One shaft carries a servo motor's rotor and drives a 30-tooth worm wheel. Positions are from the stator's front face, positive to the rear.

- Needle cup without inner ring, for 7 mm: -80 to -71.
- Wheel: axis at -51 and 28 mm aside, normal module 1.5, pressure angle 20 degrees, pitch diameter 45.4, right hand, one tooth a turn. Its throat leaves an 8 mm circle for the shaft to enter.
- Lip seal for 16 mm, grease in front: -26 to -21. The shaft enters from the rear.
- Ball bearing, 12 bore, fixed both ways: -20 to -10.
- Rotor pack, 10 bore: -3 to 31.
- Ball bearing, 8 bore: 33 to 40.
- Resolver rotor, 6 bore with a flat, clamped from behind: 47 to 51.

Peak: 880 N along and 400 N across at the wheel, 1.3 N m. It runs at 3,000 rpm. Quantity: 3,000 a year.

Needles run straight on the tip and the worm slides on the wheel's teeth, so both need a hard skin over a tough core: 16MnCr5, turned, case-hardened from tip to seal, and ground at the seats. The worm's flanks are polished.

The worm is cut in one with the shaft: 11 mm pitch diameter, 14 outside and 24 long. It passes the 16 mm seal, and the 7 mm tip passes the wheel's throat. Behind the seal's track the diameters fall to the rear, so the bearings and rotor go on from there and never cross the track.

A shoulder and a circlip groove hold the 12 mm bearing both ways. At peak the bending moment is about 8.3 N m; on the worm's 7.4 mm root that is 8,300/39.8 = 209 MPa. A flat on the 6 mm seat clocks the resolver, and an M5 thread takes its nut, so no press force reaches the bearings.

The part in build123d (millimetres):

```python
"""Worm shaft."""

import math
from build123d import *

WHEEL_AHEAD = 51          # output axis ahead of the stack's front face
LEAD_IN = 0.5
THRUST_BEARING = (12, 32, 10, 18.4)       # 6201
REAR_BEARING = (8, 22, 7, 12.5)           # 608
TIP_BEARING = (7, 11, 9)                  # HK 0709, a needle cup with no inner ring
SEAL_W = 5
SEAL_LEAD_IN = (1, 2.75)                  # on the shafts that pass their lips: radial and axial, DIN 3760
CLIP_T, CLIP_GROOVE_W = 1, 1.1            # DIN 471
WORM_CLIP_D = 11.5
MODULE = 1.5
PRESSURE_ANGLE = 20
WORM_PITCH_D, WORM_LENGTH = 11, 24
LEAD_ANGLE = math.degrees(math.asin(MODULE / WORM_PITCH_D))
WORM_LEAD = math.pi * MODULE / math.cos(math.radians(LEAD_ANGLE))
TIP_CLEAR = 0.2 * MODULE
WORM_D, WORM_ROOT_D = WORM_PITCH_D + 2 * MODULE, WORM_PITCH_D - 2 * (MODULE + TIP_CLEAR)
WORM_GAP = WORM_LEAD / 2 - (WORM_PITCH_D - WORM_ROOT_D) * math.tan(math.radians(PRESSURE_ANGLE))      # width of the groove's floor
ROTOR_Z = 0.5
YOKE_BORE = 10
BALANCE_W = 3.5
PRESS, SLIP = 0.03, 0.02                  # a shaft is so much over or under its hole
K5 = 0.005                                # the middle of a bearing seat's band k5
RETAINER_Z = -10
THRUST_Z = RETAINER_Z - THRUST_BEARING[2]
WORM_SHIM_T = 0.3                         # takes up the play between the inner ring and its circlip
WORM_CLIP_Z = RETAINER_Z + WORM_SHIM_T
WORM_SEAL_Z = THRUST_Z - 1 - SEAL_W
TRACK_D, TRACK_Z, NECK_D = 16, -33.5, 7.2
TRACK_CONE_Z = WORM_SEAL_Z - 0.5 - SEAL_LEAD_IN[1]
TIP_Z = -80.7
REAR_BEARING_Z = 33
RESOLVER_SEAT_D, RESOLVER_Z = 6, 47
RESOLVER_FLAT, FLAT_FROM = 2.6, 0.5       # it clocks the resolver's rotor: from the axis, and from the shoulder
TAIL_THREAD, TAIL_THREAD_Z, TAIL_Z = 5, 50.5, 56              # M5 for the nut that clamps it
RELIEF_W, RELIEF = 1.3, 0.4               # at each ground shoulder, so much under the diameter
WORM_FROM, WORM_TO, YOKE_Z = -WHEEL_AHEAD - WORM_LENGTH / 2, -WHEEL_AHEAD + WORM_LENGTH / 2, ROTOR_Z - BALANCE_W
TRACK_CONE_D = TRACK_D - 2 * SEAL_LEAD_IN[0]
WORM_STEPS = [                            # d, from, to, chamfer at each end
    (TIP_BEARING[0], TIP_Z, WORM_FROM, LEAD_IN, 0),               # thin enough to pass the wheel's throat
    (WORM_D, WORM_FROM, WORM_TO, (WORM_D - TIP_BEARING[0]) / 2, (WORM_D - NECK_D) / 2),
    (NECK_D, WORM_TO, TRACK_Z, 0, 0),
    (TRACK_CONE_D, TRACK_Z, TRACK_CONE_Z, (TRACK_CONE_D - NECK_D) / 2, 0),
    (TRACK_D, TRACK_CONE_Z, THRUST_Z, SEAL_LEAD_IN, 0),
    (THRUST_BEARING[0] + K5, THRUST_Z, YOKE_Z, 0, 0.3),
    (YOKE_BORE + PRESS, YOKE_Z, REAR_BEARING_Z, 0, 0.3),
    (REAR_BEARING[0] + K5, REAR_BEARING_Z, RESOLVER_Z, 0, 0.3),
    (RESOLVER_SEAT_D - SLIP / 2, RESOLVER_Z, TAIL_THREAD_Z, 0, (RESOLVER_SEAT_D - SLIP / 2 - TAIL_THREAD) / 2),
    (TAIL_THREAD, TAIL_THREAD_Z, TAIL_Z, 0, LEAD_IN)]
WORM_GROOVES = [(THRUST_BEARING[0] - RELIEF, THRUST_Z, RELIEF_W), (WORM_CLIP_D, WORM_CLIP_Z + CLIP_T - CLIP_GROOVE_W, CLIP_GROOVE_W),
                (REAR_BEARING[0] - RELIEF, REAR_BEARING_Z, RELIEF_W), (TAIL_THREAD, RESOLVER_Z, 0.9), (TAIL_THREAD - 1.1, TAIL_THREAD_Z, RELIEF_W)]


def tan(degrees):
    return math.tan(math.radians(degrees))


def turned(*points, rounds=()):
    """A solid of revolution about z from its half section (r, z); rounds: (index of a corner, radius)."""
    with BuildPart(mode=Mode.PRIVATE) as solid:
        with BuildSketch(Plane.XZ) as section:
            Polygon(*points, align=None)
            for index, radius in rounds:
                fillet(section.vertices().sort_by_distance(points[index])[0], radius)
        revolve(axis=Axis.Z)
    return solid.part


def ring(outer, bore, width):
    with BuildPart() as plain:
        with BuildSketch():
            Circle(outer / 2)
            Circle(bore / 2, mode=Mode.SUBTRACT)
        extrude(amount=width)
    return plain.part


def stepped(steps):
    """The half section (r, z) of a shaft from its steps (d, from, to, chamfer at from, chamfer at to); a chamfer is one size, or (radial, axial)."""
    points = []
    for d, start, end, *ends in steps:
        first, last = (c if isinstance(c, tuple) else (c, c) for c in ends)
        points += [(d / 2 - first[0], start), (d / 2, start + first[1]), (d / 2, end - last[1]), (d / 2 - last[0], end)]
    return [p for p, before in zip(points, [None, *points]) if before is None or math.dist(p, before) > 1e-6]


def grooved(section, grooves):
    """A shaft from its half section, less its grooves (d, from, width)."""
    with BuildPart(mode=Mode.PRIVATE) as shaft:
        add(turned((0, section[0][1]), *section, (0, section[-1][1])))
        for d, start, width in grooves:
            with Locations((0, 0, start)):
                add(ring(2 * d, d, width), mode=Mode.SUBTRACT)
    return shaft.part


root, outer, turns = WORM_ROOT_D / 2, WORM_D / 2 + 0.3, 7
mouth = WORM_GAP / 2 + (outer - root) * tan(PRESSURE_ANGLE)
first = -WHEEL_AHEAD - (turns // 2 + 0.25) * WORM_LEAD        # a groove faces the wheel
with BuildPart(mode=Mode.PRIVATE) as groove:
    with BuildSketch(Plane.XZ):
        Polygon((root, -WORM_GAP / 2), (outer, -mouth), (outer, mouth), (root, WORM_GAP / 2), align=None)
    sweep(path=Edge.make_helix(WORM_LEAD, WORM_LEAD, root), is_frenet=True)
with BuildPart() as shaft:
    add(grooved(stepped(WORM_STEPS), WORM_GROOVES).rotate(Axis.Z, 180))
    for k in range(turns):
        with Locations((0, 0, first + k * WORM_LEAD)):
            add(groove.part, mode=Mode.SUBTRACT)
    with Locations((RESOLVER_FLAT, 0, RESOLVER_Z + FLAT_FROM)):
        Box(1, RESOLVER_SEAT_D, TAIL_Z - RESOLVER_Z, align=(Align.MIN, Align.CENTER, Align.MIN), mode=Mode.SUBTRACT)

result = shaft.part
```
